- **Job:** backbone of a robot's nose. Cover, skirt and camera are built onto it, and the whole slides between floor plate and deck.
- **Datum:** the plane on which the covers' bosses bear; y from the centre line, z from the ground.
- **Cover bosses:** (±140, 194), (±70, 222). **Skirt bosses:** (±104, 134), (±86, 80). All take 4.2 mm screws from behind.
- **Floor plate:** top at z = 46. **Deck:** underside at z = 244. Each is joined by M5 screws at y = ±70, 14 mm behind the datum; the part must bring the threads.
- **Camera:** in front, centred at z = 177, two M3 screws at y = ±22, lead out of its middle.
- **Keep clear:** steered wheels sweep a 65 mm radius about upright axes at y = ±170, 54 mm behind the datum, up to z = 125; their carriers sweep 62 mm, up to z = 142.
- **Loads:** the shells' weight and knocks.
- **Number:** 400 a year.

All the bosses end in one plane, so the part is a flat web with feet: 2 mm mild steel, laser-cut, folded and powder coated. That needs no tooling at 400 a year.

Four feet, two at the bottom and two at the top, are bent backwards. Each is 60 mm wide and 22 mm long and has a hole for an M5 clinch nut, because 2 mm of sheet is too thin for a thread.

The outline follows the wheels. In the plate's plane they sweep inward to about y = 131. The web therefore ends at y = 100 near the floor and at 114 beside the skirt's upper screws. Only above the turning carriers does it spread to 152, to reach the outer cover screws at 140.

Screw holes of 5.2 mm give the moulded shells some play. A 16 mm hole lets the camera's lead through, and three windows take out weight.

The part in CadQuery (millimetres):

```python
"""Front plate. The nose points to +x, and the plane on which the bosses bear lies at x = END_X = 249; z is from the ground."""

import math

import cadquery as cq

CREASE_Z = 202
CAMERA_Z = 177
DECK_Z = 250
DECK_T = 6
DECK_UNDER = DECK_Z - DECK_T
COVER_BOSSES = ((-140, 194), (140, 194), (-70, 222), (70, 222))  # y, z
SKIRT_BOSSES = ((-104, 134), (104, 134), (-86, 80), (86, 80))  # y, z
BELLY_Z, PLATE_T, THIN_T = 43, 3, 2
BELLY_TOP = BELLY_Z + PLATE_T
CLINCH_HOLE = {4: 5.4, 5: 6.4}
END_X, WING_HALF, WING_Z = 249, 152, (110, 164, 236)
END_FOOT, END_FOOT_L, END_SCREWS = (40, 100), 22, ((235, -70), (235, 70))
CAMERA_SCREW_Y = 22


def both_sides(points):
    """The corners of an outline that is symmetric about u = 0, from those of its right half."""
    return [*points, *[(-u, v) for u, v in reversed(points)]]


def flange(y, z, width, length, t):
    """A square bend of inside radius t with its leg, which points to -x. y, z: the middle of the outer corner's line, at the top of the web."""
    x0, z0 = END_X - 2 * t, z - 2 * t  # centre of the bend
    k = math.sqrt(0.5)
    return (
        cq.Workplane("XZ", origin=(0, y, 0))
        .moveTo(END_X, z0)
        .threePointArc((x0 + 2 * t * k, z0 + 2 * t * k), (x0, z))
        .lineTo(END_X - length, z)
        .lineTo(END_X - length, z - t)
        .lineTo(x0, z - t)
        .threePointArc((x0 + t * k, z0 + t * k), (END_X - t, z0))
        .close()
        .extrude(width / 2, both=True)
        .edges("|Z")
        .edges("<X")
        .fillet(3)
    )


def end_plate(*patterns):
    """Backbone of the nose: cover and skirt are screwed to it, and it slides in between floor plate and deck."""
    t, low, high, (inner, outer) = THIN_T, BELLY_TOP + 2 * THIN_T, DECK_UNDER - 2 * THIN_T, END_FOOT
    web = cq.Plane.named("YZ", origin=(END_X - t, 0, 0))
    half = [
        (inner, low + 4), (inner, low), (outer, low), (outer, WING_Z[0]),
        (outer + 14, WING_Z[0] + 14), (outer + 14, WING_Z[1]),
        (WING_HALF, WING_Z[1] + 20), (WING_HALF, CREASE_Z + 6),
        (outer, WING_Z[2]), (outer, high), (inner, high), (inner, WING_Z[2]),
    ]
    plate = cq.Workplane(web).polyline(both_sides(half)).close().extrude(t)
    plate = plate.edges("|X").filter(lambda e: round(e.Center().z) in (low + 4, WING_Z[2])).fillet(2)
    plate = plate.edges("|X").filter(lambda e: WING_Z[0] - 1 < e.Center().z < WING_Z[1] + 1).fillet(8)
    plate = plate.edges("|X").edges(">Y or <Y").fillet(6)

    flanges = flange((inner + outer) / 2, DECK_UNDER, outer - inner, END_FOOT_L, t)
    flanges = flanges.union(flanges.mirror("XZ", (0, 0, 0)))
    flanges = flanges.union(flanges.mirror("XY", (0, 0, (BELLY_TOP + DECK_UNDER) / 2)))
    plate = plate.union(flanges)

    for points, d in (([*COVER_BOSSES, *SKIRT_BOSSES], 5.2), *patterns):
        plate = plate.cut(cq.Workplane(web).pushPoints(points).circle(d / 2).extrude(t))
    plate = plate.cut(cq.Workplane("XY").pushPoints(END_SCREWS).circle(CLINCH_HOLE[5] / 2).extrude(DECK_Z))

    windows = (
        cq.Workplane(web)
        .pushPoints([(-84, 179), (84, 179)])
        .rect(32, 54)
        .moveTo(0, 91)
        .rect(132, 42)
        .extrude(t)
        .edges("|X")
        .fillet(8)
    )
    return plate.cut(windows)


result = end_plate(([(y, CAMERA_Z) for y in (-CAMERA_SCREW_Y, CAMERA_SCREW_Y)], 3.4), ([(0, CAMERA_Z)], 16))
```
